In a lock core, loose code discs shake out of line and drag each other round. A part between them has to prevent both. Angles run anticlockwise from +x, seen from the key's side.

- Sits on each 12 mm disc in a 12.1 mm bore, in a gap of nominally 0.4 mm that varies with the stack.
- Presses its neighbours with about 2 N, to brake them lightly.
- Must not turn: the bore's wall is open from 212.5 to 327.5 degrees, out to a radius of 7.5 mm.
- A key blade 6 mm wide and 2.5 mm thick turns through its middle.
- A 2.5 mm needle at 90 degrees moves inward until its axis is 6.05 mm from the centre, and must not touch.
- Greased, -10 to +50 °C.
- Seven per lock, 700,000 a year, stacked by hand without selecting.

A flat shim would separate the discs but not brake them, and it could not follow a stack that varies. So the spacer is a spring: hard stainless 301 strip, 0.15 mm thick, bowed about a line across its middle. In place it stands 0.4 mm high at the 6 mm radius. It is bent 6 degrees further than it sits, and that spring-back gives the pressure. The 2 N is an estimate to be tested on samples.

A tab 114 degrees wide nearly fills the opening in the bore's wall, so a turning disc cannot take the spacer along. The tab's two inner corners have a radius of only 0.1 mm, because the corners of the opening leave them just 0.05 mm of room each way. The 0.3 mm of the other corners would run up to 0.05 mm into the wall there; 0.1 mm clears it by 0.03 mm. The middle hole is 7 mm. The turning blade's corners sweep a 6.5 mm circle, which it clears by 0.25 mm all round. The notch at 90 degrees has 0.2 mm of play round the needle, so only the discs decide whether it may sink.

At 700,000 a year, it is pierced and blanked from strip and bowed on a multi-slide machine.

CAD program (FreeCAD, mm):

```python
"""Spacer."""

import FreeCAD as App
import Part
from FreeCAD import Vector
from math import atan, cos, degrees, radians, sin, tan

KEY_TURN = 90
DISC_D = 12
TAB_R = 7.3
TAB_ANGLE = 25
SPACER_T, SPACER_H, SPACER_R = 0.15, 0.4, 3
SPACER_RISE = degrees(atan(2 * (SPACER_H - SPACER_T) / DISC_D))
WINDOW = KEY_TURN + TAB_ANGLE
WINDOW_START = 270 - WINDOW / 2
SIDEBAR_D = 2.5
SIDEBAR_Y = 7.3
SIDEBAR_DROP = 1.25
BLADE_W = 6


def lean(height, angle):
    return height * tan(radians(angle))


def polar(radius, angle):
    return radius * cos(radians(angle)), radius * sin(radians(angle))


def vee(y, way, play=0, flank=45):
    """A cutter for the needle's notch, with play round a needle at y; it deepens along way."""
    r = SIDEBAR_D / 2 + play
    flat = lean(r, flank / 2) + 0.05
    mouth = flat + lean(2, 90 - flank)
    points = [
        Vector(way * x, y + way * d, -2)
        for x, d in ((flat, r), (-flat, r), (-mouth, r - 2), (mouth, r - 2))
    ]
    return Part.Face(Part.makePolygon(points + points[:1])).extrude(Vector(0, 0, 4))


def upright_edges(shape):
    return [edge for edge in shape.Edges if edge.BoundBox.ZLength > 1]


def spacer_plan():
    start = WINDOW_START + 0.5
    end = start + WINDOW - 1
    root_y = polar(DISC_D / 2, start)[1]

    def is_root(edge):  # the tab's inner corners
        return abs(edge.CenterOfMass.y - root_y) < 0.1

    # its tab nearly fills the opening in the bore's wall
    root_1 = Vector(*polar(DISC_D / 2, start), -1)
    tip_1 = Vector(*polar(TAB_R, start), -1)
    tip_2 = Vector(*polar(TAB_R, end), -1)
    root_2 = Vector(*polar(DISC_D / 2, end), -1)
    outline = Part.Wire([
        Part.LineSegment(root_1, tip_1).toShape(),
        Part.Arc(tip_1, Vector(0, -TAB_R, -1), tip_2).toShape(),
        Part.LineSegment(tip_2, root_2).toShape(),
        Part.Arc(root_2, Vector(0, DISC_D / 2, -1), root_1).toShape(),
    ])
    plan = Part.Face(outline).extrude(Vector(0, 0, 2))
    plan = plan.cut(vee(SIDEBAR_Y - SIDEBAR_DROP, -1, 0.2))
    plan = plan.makeFillet(0.3, [e for e in upright_edges(plan) if not is_root(e)])
    plan = plan.makeFillet(0.1, [e for e in upright_edges(plan) if is_root(e)])  # 0.3 would foul the corners of the opening
    return plan.cut(Part.makeCylinder((BLADE_W + 1) / 2, 4, Vector(0, 0, -2)))


# a bowed spring washer: it brakes its discs and takes up the scatter of the stack
rise = radians(SPACER_RISE)
bend_z = SPACER_T / 2 + (SPACER_R + SPACER_T / 2) / cos(rise)  # centre of the bend
under_r = SPACER_R + SPACER_T
under_z = bend_z - under_r / cos(rise) + lean(TAB_R, SPACER_RISE)
top_z = bend_z - SPACER_R / cos(rise) + lean(TAB_R, SPACER_RISE)

under = [
    Vector(-TAB_R, -DISC_D, under_z),
    Vector(-under_r * sin(rise), -DISC_D, bend_z - under_r * cos(rise)),
    Vector(0, -DISC_D, bend_z - under_r),
    Vector(under_r * sin(rise), -DISC_D, bend_z - under_r * cos(rise)),
    Vector(TAB_R, -DISC_D, under_z),
]
top = [
    Vector(TAB_R, -DISC_D, top_z),
    Vector(SPACER_R * sin(rise), -DISC_D, bend_z - SPACER_R * cos(rise)),
    Vector(0, -DISC_D, bend_z - SPACER_R),
    Vector(-SPACER_R * sin(rise), -DISC_D, bend_z - SPACER_R * cos(rise)),
    Vector(-TAB_R, -DISC_D, top_z),
]
profile = Part.Wire([
    Part.LineSegment(under[0], under[1]).toShape(),
    Part.Arc(under[1], under[2], under[3]).toShape(),
    Part.LineSegment(under[3], under[4]).toShape(),
    Part.LineSegment(under[4], top[0]).toShape(),
    Part.LineSegment(top[0], top[1]).toShape(),
    Part.Arc(top[1], top[2], top[3]).toShape(),
    Part.LineSegment(top[3], top[4]).toShape(),
    Part.LineSegment(top[4], under[0]).toShape(),
])
spacer = Part.Face(profile).extrude(Vector(0, 2 * DISC_D, 0)).common(spacer_plan())

result = spacer
Part.show(result)
```
